Intermediate wheel for a robot vacuum's roller drive, 60,000 a year. It takes the motor's speed down and passes it to a toothed belt.

It turns on a fixed steel pin, 2 mm thick, between two flat walls 10 mm apart. Depths count from the motor-side wall.
- Motor pinion: nylon, 13 teeth, module 0.6, 20 degrees, profile shift +0.3, depth 0 to 5.3 mm, axis 19.2 mm away.
- Belt: 2GT profile, 2 mm pitch, 4 mm wide, depth 5.6 to 9.6 mm. It runs to a 28-groove pulley that must turn at 1,200 rpm while this wheel turns at 2,100.
- Room round the pin: 16.3 mm radius up to depth 4.6 mm. There the flange of the 28-groove pulley begins, which comes within 12.1 mm of the pin's axis.

The roller needs 0.08 N m, and 0.3 N m in a jam. The box is closed and can be greased.

Both ratios follow from the neighbours. A 19.2 mm centre distance at module 0.6 holds 64 teeth, so 51 are mine, with a shift of -0.3 to suit the pinion. The belt needs 28 x 1,200 / 2,100 = 16 grooves.

I mould gear and pulley as one piece, so no joint has to carry the torque between them. Acetal slides well on a steel pin and against a nylon pinion.

In a jam the wheel carries 0.3 x 16 / 28 = 0.17 N m, or 11 N at the 15.3 mm pitch radius. A face 3.5 mm wide keeps the tooth near 13 MPa. A ring recess 1.8 mm deep thins the web, so that the rim shrinks evenly.

The bore is 2.15 mm and runs the full 9.6 mm length, which leaves 0.4 mm of end play. The gear's belt-side face lies at depth 4.1 mm. At the belt end of that play it reaches 4.3 mm and clears the big pulley's flange by 0.3 mm; a face at 4.4 mm would reach 4.6 mm and rub on it. In normal running about 12 N on 2 x 9.6 mm is 0.6 MPa at 0.22 m/s, so it needs the grease. A small raised boss takes the thrust on the motor side.

CAD program (build123d, mm):

```python
"""Counter gear. 51 teeth and the small belt pulley. The motor-side wall, depth 0, lies at z = WALL (2.2); z grows toward the belt."""

import math
from functools import cache
from build123d import *

DRAFT = 0.6
WALL = 2.2
MODULE = 0.6
WHEEL = 51
SHIFT = 0.3
BACKLASH = 0.05
PIN_BORE = 2.15
BELT_PITCH = 2
SMALL_PULLEY = 16
DRIVE_DEPTH = 12.2


def toward(r, angle, start=(0, 0)):
    return start[0] + r * math.cos(math.radians(angle)), start[1] + r * math.sin(math.radians(angle))


def discs(d, at=((0, 0),)):
    with BuildSketch() as sketch:
        with Locations(*at):
            Circle(d / 2)
    return sketch.sketch


def outline(points, r=0.0, grow=0.0):
    with BuildSketch() as sketch:
        with BuildLine():
            Polyline(*points, close=True)
        make_face()
        if grow:
            offset(amount=grow, kind=Kind.INTERSECTION)
        if r:
            fillet(sketch.vertices(), r)
    return sketch.sketch


@cache
def involute(module, teeth, shift=0.0, thin=BACKLASH):
    """Spur teeth of 20 degrees pressure angle, one of them on +x."""
    pitch, pressure = module * teeth / 2, math.radians(20)
    base, tip, root = pitch * math.cos(pressure), pitch + module * (1 + shift), pitch - module * (1.25 - shift)
    unrolled = lambda r: math.tan(math.acos(base / r)) - math.acos(base / r)
    half = lambda r: math.degrees((module * (math.pi / 2 + 2 * shift * math.tan(pressure)) - thin) / (2 * pitch) + unrolled(pitch) - unrolled(max(r, base)))
    foot = base if base > root + 0.1 else root
    radii = (foot, foot + 0.45 * (tip - foot), tip)
    step = 360 / teeth
    with BuildLine() as tooth:
        ThreePointArc(*(toward(r, -half(r)) for r in radii))
        Line(toward(tip, -half(tip)), toward(tip, half(tip)))
        ThreePointArc(*(toward(r, half(r)) for r in radii))
        Polyline(*(toward(r, angle) for r, angle in dict.fromkeys([(foot, half(foot)), (root, half(foot)), (root, step - half(foot)), (foot, step - half(foot))])))
    return Face(Wire([Rot(0, 0, k * step) * edge for k in range(teeth) for edge in Wire(tooth.edges()).order_edges()]))


def pulley_radius(teeth):
    return teeth * BELT_PITCH / (2 * math.pi) - 0.25


def grooved(teeth):
    """A 2GT timing pulley's section."""
    with BuildSketch() as sketch:
        Circle(pulley_radius(teeth))
        with PolarLocations(pulley_radius(teeth) - 0.15, teeth, 180 / teeth):
            Circle(0.6, mode=Mode.SUBTRACT)
    return sketch.sketch


def pad(sketch, z0, z1, draft=DRAFT, on=Plane.XY, mode=Mode.ADD):
    """Extrudes the sketch from z0 to z1, narrowing by the draft on the way."""
    solids = extrude(sketch, abs(z1 - z0), taper=draft, mode=Mode.PRIVATE).solids()
    add([on.offset(z0).location * (solid if solid.center().Z * (z1 - z0) > 0 else solid.mirror(Plane.XY)) for solid in solids], mode=mode)


def pocket(sketch, z0, z1, draft=DRAFT, on=Plane.XY):
    pad(sketch, z0, z1, draft, on, Mode.SUBTRACT)


def drill(d, at, z0, z1, on=Plane.XY):
    pocket(discs(d, at), z0, z1, 0, on)


def turn(profile, at=((0, 0),), on=Plane.XY, mode=Mode.ADD):
    """Revolves a profile of (radius, height) about upright axes."""
    solid = revolve(Plane.XZ * outline(profile), Axis.Z, mode=Mode.PRIVATE)
    add([on.location * Pos(*place) * solid for place in at], mode=mode)


with BuildPart() as part:
    pad(involute(MODULE, WHEEL, -SHIFT), WALL + 0.6, 6.3, 0)  # clears the big pulley's flange through the whole end play
    turn([(3.2, WALL), (12.6, WALL), (12.5, 4.6), (3.3, 4.6)], mode=Mode.SUBTRACT)
    pad(discs(5.6), WALL + 0.6, WALL + 0.2, 0)
    pad(grooved(SMALL_PULLEY), 6.3, DRIVE_DEPTH - 0.2, 0)
    drill(PIN_BORE, [(0, 0)], WALL, DRIVE_DEPTH)

result = part.part
```
